A neutral terminal bar in a 240 V panelboard must be held clear of the earthed steel around it. Datum: this insulator's seat, under the middle of the bar, with x toward the wiring gutter.

The seat is a plastic floor over a rail, with 10-32 fixing screws at (-31, ±76). The rail's web ends at x = -20, and its foot offers a ledge at z = -18.5, out to x = 4. A strap 35 mm wide arrives from -x along y = 0, underside at z = 2.5. On it lies a plate covering x = -47 to 16 and y = ±58, underside at z = 8.5. The terminal bar above is 114 mm long; its screws reach z = 48. Two thread-forming 4.83 mm screws at (0, ±45) run down through both to z = -2.7.

Wires leave toward +x; others run past the bar's ends and mustn't touch it. Each panel has two, so 8,000 a year.

The terminals lie outboard of the rail, so a flat insulator screwed to the rail would hang out under them. I give it a ribbed skirt 18.5 mm deep, which stands on the rail's foot and carries the push of a screwdriver down to it.

Glass-filled, flame-retardant PBT suits a stiff moulding next to live metal. The floor is 2.5 mm thick, which puts the strap at its height. Ribs and two bosses rise 6 mm more to seat the plate level with the strap's top. The bosses are blind, so the live screw tips stay covered.

Walls along the sides are kept to 10 mm curbs, so wires can leave low. At both ends, guards rise 48 mm from the floor, 2.5 mm above the terminal screws, and keep passing wires off. The inner curb is open for 35.6 mm at the floor, where the strap enters. The tray is symmetrical end to end, so a half turn fits it to either side.

CAD program (CadQuery, mm):

```python
"""Neutral insulator. A ribbed tray that stands on the rail's foot, with a guard at each end of the terminals. The origin is under the neutral bar."""

import cadquery as cq

SIDES = (-1, 1)
OVERRUN = 2  # of a cut, past the face that it opens
NO_10_CLEAR = 5.4
NO_10_PILOT = 4.1
JAM_NUT_H = 4
FLANGE_NUT_H = 6
BOX_T = 1.5
EMBOSS_H = 6  # 1/4 in, held to four thicknesses
FLOOR_Z = EMBOSS_H + BOX_T
TERMINAL_W = 10
TIER_X = 11
RAIL_T = 1.5
RAIL_SCREW_X = 105
RAIL_FOOT_Z, RAIL_Z = FLOOR_Z + FLANGE_NUT_H + JAM_NUT_H, 35
WALL = 2.5
DRAFT = 0.6
BASE_R = 3
WEB_T = 1.8  # ribs
SKIRT_IN = 1
POCKET_R, ROOT_R = 1, 0.6
BOSS_D = 10
BOSS_DROP = 15
BUS_W = 35
BUS_T = 6
BUS_Z = RAIL_Z + WALL
WING_EDGE = 8
NEUTRAL_BAR_X = 136
TRAY_X, TRAY_L, TRAY_SCREW_DY, TRAY_EAR_W = (82, 158), 124, 76, 22
TRAY_CURB, TRAY_GUARD, GUARDS_APART = 10, 48, 110
TRAY_END_WALL, TRAY_SKIRT_X, STRAP_PLAY = 2, 118, 0.8
BAR_SCREW_DY, ANCHOR_DY = 15, 45  # screws into the plate, and into the insulator


def block(xs, ys, z, high, r=0):
    """A wall, pad or pocket between two x and two y, which rises from z (or hangs, if high is negative) with draft. Its upright edges may be round."""
    plan = cq.Sketch().rect(xs[1] - xs[0], ys[1] - ys[0])
    if r:
        plan = plan.vertices().fillet(r)
    middle = (sum(xs) / 2, sum(ys) / 2, z)
    return cq.Workplane("XY", origin=middle).placeSketch(plan).extrude(high, taper=DRAFT)


def cells(lines):
    """The spans between ribs on these lines; the first and the last line are outer faces."""
    faces = [lines[0] + WEB_T / 2, *lines[1:-1], lines[-1] - WEB_T / 2]
    return [(a + WEB_T / 2, b - WEB_T / 2) for a, b in zip(faces, faces[1:])]


def waffle(floor, xs, ys, deep):
    """A skirt under a floor, with a grid of ribs."""
    x, y = (xs[0], xs[-1]), (ys[0], ys[-1])
    near = SKIRT_IN / 2
    root = cq.selectors.BoxSelector(
        (x[0] - near, y[0] - near, -0.01), (x[1] + near, y[1] + near, 0.01), boundingbox=True
    )
    floor = floor.union(block(x, y, 0, -deep, BASE_R)).edges(root).fillet(ROOT_R)
    for across in cells(xs):
        for along in cells(ys):
            floor = floor.cut(block(across, along, -deep, deep).edges("not <Z").fillet(POCKET_R))
    return floor


def span(size, middle=0):
    return middle - size / 2, middle + size / 2


def pegs(places, z, d, high):
    """Drafted bosses or cored holes, which rise from these places (or hang, if high is negative)."""
    return cq.Workplane("XY", origin=(0, 0, z)).pushPoints(places).circle(d / 2).extrude(high, taper=DRAFT)


inner, outer, ear, web = (x - NEUTRAL_BAR_X for x in (*TRAY_X, RAIL_SCREW_X, TRAY_SKIRT_X))
end, guard, top = TRAY_L / 2, -TIER_X - TERMINAL_W / 2, WALL + TRAY_GUARD
anchors = [(0, side * ANCHOR_DY) for side in SIDES]

room = block((inner + WALL, outer - WALL), span(TRAY_L - 2 * TRAY_END_WALL), top, -TRAY_GUARD, 2 * POCKET_R)
# Seats for the plate
for y in (*span(4 * BAR_SCREW_DY), *span(GUARDS_APART)):
    room = room.cut(block((inner, outer), span(WEB_T, y), WALL, BUS_T))
room = room.cut(pegs(anchors, WALL, BOSS_D, BUS_T))
room = room.edges("<Z").fillet(ROOT_R)

ears = cq.Workplane("XY", origin=(ear, 0, 0)).rect(TRAY_EAR_W, 2 * (TRAY_SCREW_DY + WING_EDGE)).extrude(WALL)
tray = (
    cq.Workplane("XY", origin=((inner + outer) / 2, 0, 0))
    .rect(outer - inner, TRAY_L)
    .extrude(WALL)
    .union(ears)
    .edges("|Z")
    .fillet(BASE_R)
)
tray = waffle(
    tray,
    (web, outer - SKIRT_IN),
    (SKIRT_IN - end, -end / 2, 0, end / 2, end - SKIRT_IN),
    BUS_Z - RAIL_FOOT_Z - RAIL_T,
)
tray = tray.union(block((inner, outer), span(TRAY_L), WALL, TRAY_GUARD, BASE_R)).cut(room)
# Cut down to a curb between the guards, and open for the strap
for xs, ys, z in (
    ((inner - OVERRUN, guard), span(2 * TRAY_L), WALL + TRAY_CURB),
    ((inner, outer + OVERRUN), span(GUARDS_APART), WALL + TRAY_CURB),
    ((inner - OVERRUN, 0), span(BUS_W + 2 * STRAP_PLAY), WALL),
):
    tray = tray.cut(block(xs, ys, top, z - top))

# Blind bosses under the moulded floor, which keep the tips of live screws covered
tray = tray.union(pegs(anchors, 0, BOSS_D, BUS_T - BOSS_DROP))
tray = tray.cut(pegs(anchors, WALL + BUS_T, NO_10_PILOT, -BOSS_DROP))

screws = (
    cq.Workplane("XY")
    .pushPoints([(ear, side * TRAY_SCREW_DY) for side in SIDES])
    .circle(NO_10_CLEAR / 2)
    .extrude(WALL)
)
result = tray.cut(screws)
```
